We need the small wheel of a castor that carries the front of a 750 g toy on smooth indoor floors.

It turns on a fixed 2 mm steel pin whose centre is 5.5 mm above the floor. Take that centre as the datum. The fork is acetal. Its cheeks are 7.6 mm apart at the narrowest, and its bridge is 6 mm above the pin. The fork's swivel axis is 7 mm ahead, and a round boss of 2.5 mm radius hangs down there to 3.9 mm above the pin's level.

The wheel normally carries 4.3 N, and about 11 N when a child leans on the toy. It rolls at 0.7 m/s and is dragged round sideways whenever the toy spins on the spot, so it should scrub easily. Dust and hair are normal. Yearly need: 200,000.

The pin height fixes the wheel at 11 mm diameter. That leaves 0.5 mm under the bridge and clears the swivel boss.

I mould it in PA6, which runs on the steel pin and against the acetal cheeks without two faces of the same plastic rubbing. The bore is 2.2 mm, a loose running fit that tolerates some dust. At 11 N the bearing pressure is 11/(2 × 7) = 0.8 MPa, so a plain bore is enough.

The wheel is 7 mm wide, with 0.3 mm free on each side. The tread is slightly crowned, 0.1 mm lower in radius towards its edges, and then falls away in rounded shoulders. It therefore touches near its middle and turns on the spot with little scrub. The crown is also where the mould parts, so both halves draw freely.

The part in FreeCAD (millimetres):

```python
"""Castor wheel."""

import math
import FreeCAD as App
import Part
from FreeCAD import Vector

ROLLER_R = 5.5


def rounded(before, corner, after, radius):
    """Start, middle and end of the arc that rounds a corner."""
    a = (before - corner).normalize()
    b = (after - corner).normalize()
    half = a.getAngle(b) / 2
    t = radius / math.tan(half)
    middle = corner + (a + b).normalize() * (radius / math.sin(half) - radius)
    return corner + a * t, middle, corner + b * t


# Half section in the XZ plane, revolved about z
bore_bottom = Vector(1.1, 0, -3.5)
face_bottom = Vector(4.2, 0, -3.5)
rim = Vector(ROLLER_R, 0, 0)
face_top = Vector(4.2, 0, 3.5)
bore_top = Vector(1.1, 0, 3.5)

lower = rounded(face_bottom, Vector(ROLLER_R - 0.1, 0, -2.6), rim, 1)
upper = rounded(rim, Vector(ROLLER_R - 0.1, 0, 2.6), face_top, 1)

profile = Part.Wire([
    Part.LineSegment(bore_bottom, face_bottom).toShape(),
    Part.LineSegment(face_bottom, lower[0]).toShape(),
    Part.Arc(*lower).toShape(),
    Part.LineSegment(lower[2], rim).toShape(),
    Part.LineSegment(rim, upper[0]).toShape(),
    Part.Arc(*upper).toShape(),
    Part.LineSegment(upper[2], face_top).toShape(),
    Part.LineSegment(face_top, bore_top).toShape(),
    Part.LineSegment(bore_top, bore_bottom).toShape(),
])

roller = Part.Face(profile).revolve(Vector(0, 0, 0), Vector(0, 0, 1), 360)

result = roller
Part.show(result)
```
